Base of a 50 kg indoor delivery robot; 120 a year. Positions are x (rearward), y from its centre, in mm.

- Hidden under a hem of 498 × 516, rounded corners; underside 22 above the floor.
- Four castors sweep radius 41 at (±184, ±140).
- Drive wheels 125 × 32 at (−30, ±180), axles 62.5 above the floor, moving 8 up, 6.4 down; 62 mm housing flanges at y ±135 to 141.
- M6: pillars (±104, ±165); nose beam (−205, ±75); 3 kg weight (183, ±50); anti-tip balls (−228, ±75), (±130, ±226).
- M5: castor bridges (±123 and ±160, ±199); spring guides (34, ±105); drive pivots, 16 × 20 pattern at (−120, ±125); hem (±229, 0), (±100, ±238), scattering 2 mm outward or inward.
- Floor sensor 30 × 88 at (−180, 0); card reader 50 × 70 at (−88, 0), M4 at y ±43.
- Air for two motors above.
- Falling forward puts 245 N on each front ball, three times that as a blow.

Everything bolts to this plate, so it is one flat laser-cut piece with no bends. I take 5 mm 6061-T6. It weighs as much as 1.7 mm steel but is about eight times as stiff in bending.

The outline, 484 × 500 with 160 mm corners, stays inside the hem. Castor notches of 43 mm radius leave 2 mm round the swept wheels and open outward. The wheel slots are 122 × 44, because the tyre's chord at the plate grows to 111 mm at full droop. A shorter pocket on the inner side of each lets the housing's flange drop in.

Hem holes are slots with 4 mm of travel, pointing outward, to take up the shell's scatter. Ball, weight, bridge and reader holes are sized for clinch nuts; the rest are clearance holes.

The sensor's window and the castor notches leave two strips 39 mm wide to carry the nose. A blow on the balls could bring them near yield, so the nose beam's screws matter.

CAD program (CadQuery, mm):

```python
"""Bottom plate."""

import math
import cadquery as cq

SIDES = LEFT, RIGHT = -1, 1
ENDS = FRONT, REAR = -1, 1
CLEAR = {3: 3.4, 4: 4.5, 5: 5.5, 6: 6.6}  # clearance holes by thread
CLINCH = {3: (4.2, 6.3, 1.5), 4: (5.4, 7.9, 2), 5: (6.4, 8.7, 2), 6: (8.7, 11, 4)}  # self-clinching nuts by thread: hole, body, height
NUT_HOLE = {size: nut[0] for size, nut in CLINCH.items()}
HEM_SCREWS = [(e * 229, 0) for e in ENDS] + [(e * 100, s * 238) for e in ENDS for s in SIDES]
HEM_PLAY = 4  # their slots point outward, and take up the moulding's scatter and swelling
BASE = (484, 500, 160)
BASE_T = 5
WHEEL_X = -30
TRACK = 360
WHEEL_SLOT, FLANGE_SLOT, BASE_WINDOW, GUIDE_WINDOW = (122, 44), (44, 60), (90, 170, 20), (84, 116, 10)
CASTOR_X = 184
CASTOR_Y = 140
CASTOR_ROOM = 43
CASTOR_MOUTH = 26
BRIDGE_SCREWS = [(x, s * 199) for x in (123, 160) for s in SIDES]
TIP_BALLS = [(-228, s * 75) for s in SIDES] + [(e * 130, s * 226) for e in ENDS for s in SIDES]  # under the hem's edge, ahead of the castors and outside them
NOSE_X = -205
NOSE_SCREW_Y = 75
WEIGHT_X = 183
WEIGHT_SCREW_Y = 50
GUIDE = (30, 88, 20)
GUIDE_X = 180
READER = (50, 70, 14)
READER_X = -88
READER_SCREWS = 86
PILLAR_X = 104
PILLAR_Y = 165
BEARING_Z = 35
BEARING = (12, 32, 10)
WHEEL_MID = BEARING_Z + BEARING[2]
SWING_Y = TRACK / 2 - WHEEL_MID
PIVOT_X = -90
BOSS_ENDS = (-28, 8)
PIVOT_SCREWS = (16, 20)
PIVOT_Y = SWING_Y + sum(BOSS_ENDS) / 2
ROD_X = 64
ROD_Y = 105


def sin(angle):
    return math.sin(math.radians(angle))


def cos(angle):
    return math.cos(math.radians(angle))


def grid(dx, dy, about=(0, 0)):
    return [(about[0] + i * dx / 2, about[1] + j * dy / 2) for i in (-1, 1) for j in (-1, 1)]


def rounded(length, width, radius, at=(0, 0)):
    """A block of the plate's thickness with rounded corners."""
    return cq.Workplane("XY").pushPoints([at]).rect(length, width).extrude(BASE_T).edges("|Z").fillet(radius)


PILLARS = grid(2 * PILLAR_X, 2 * PILLAR_Y)
RODS = [(WHEEL_X + ROD_X, s * ROD_Y) for s in SIDES]
PIVOT_AT = [(WHEEL_X + PIVOT_X, s * PIVOT_Y) for s in SIDES]
PIVOT_HOLES = [p for at in PIVOT_AT for p in grid(*PIVOT_SCREWS, at)]
FOOT_HOLES = [(e * x, y) for e in ENDS for x, y in BRIDGE_SCREWS]
READER_HOLES = [(READER_X, s * READER_SCREWS / 2) for s in SIDES]
NOSE_HOLES = [(NOSE_X, s * NOSE_SCREW_Y) for s in SIDES]
WEIGHT_HOLES = [(WEIGHT_X, s * WEIGHT_SCREW_Y) for s in SIDES]

plate = rounded(*BASE)
for e, s in grid(2, 2):
    middle = (e * (CASTOR_X + CASTOR_ROOM * cos(CASTOR_MOUTH)), s * (CASTOR_Y + CASTOR_ROOM * sin(CASTOR_MOUTH)))
    plate = plate.pushPoints([middle]).slot2D(4 * CASTOR_ROOM, 2 * CASTOR_ROOM, e * s * CASTOR_MOUTH).cutBlind(BASE_T)
for s in SIDES:
    plate = plate.cut(rounded(*WHEEL_SLOT, 5, at=(WHEEL_X, s * TRACK / 2)))
    plate = plate.cut(rounded(*FLANGE_SLOT, 5, at=(WHEEL_X, s * (TRACK - WHEEL_SLOT[1]) / 2)))  # the bearing housing's flange drops into it
plate = plate.cut(rounded(READER[0] + 2, READER[1] + 2, 2, at=(READER_X, 0)))
plate = plate.cut(rounded(*BASE_WINDOW))  # air for the motors
plate = plate.cut(rounded(*GUIDE_WINDOW, at=(GUIDE[0] / 4 - GUIDE_X, 0)))
for x, y in HEM_SCREWS:
    plate = plate.pushPoints([(x, y)]).slot2D(HEM_PLAY + CLEAR[5], CLEAR[5], 90 if y else 0).cutBlind(BASE_T)

result = (
    plate
    .pushPoints(PILLARS + NOSE_HOLES).circle(CLEAR[6] / 2).cutBlind(BASE_T)
    .pushPoints(TIP_BALLS + WEIGHT_HOLES).circle(NUT_HOLE[6] / 2).cutBlind(BASE_T)
    .pushPoints(RODS + PIVOT_HOLES).circle(CLEAR[5] / 2).cutBlind(BASE_T)
    .pushPoints(FOOT_HOLES).circle(NUT_HOLE[5] / 2).cutBlind(BASE_T)
    .pushPoints(READER_HOLES).circle(NUT_HOLE[4] / 2).cutBlind(BASE_T)
)
```
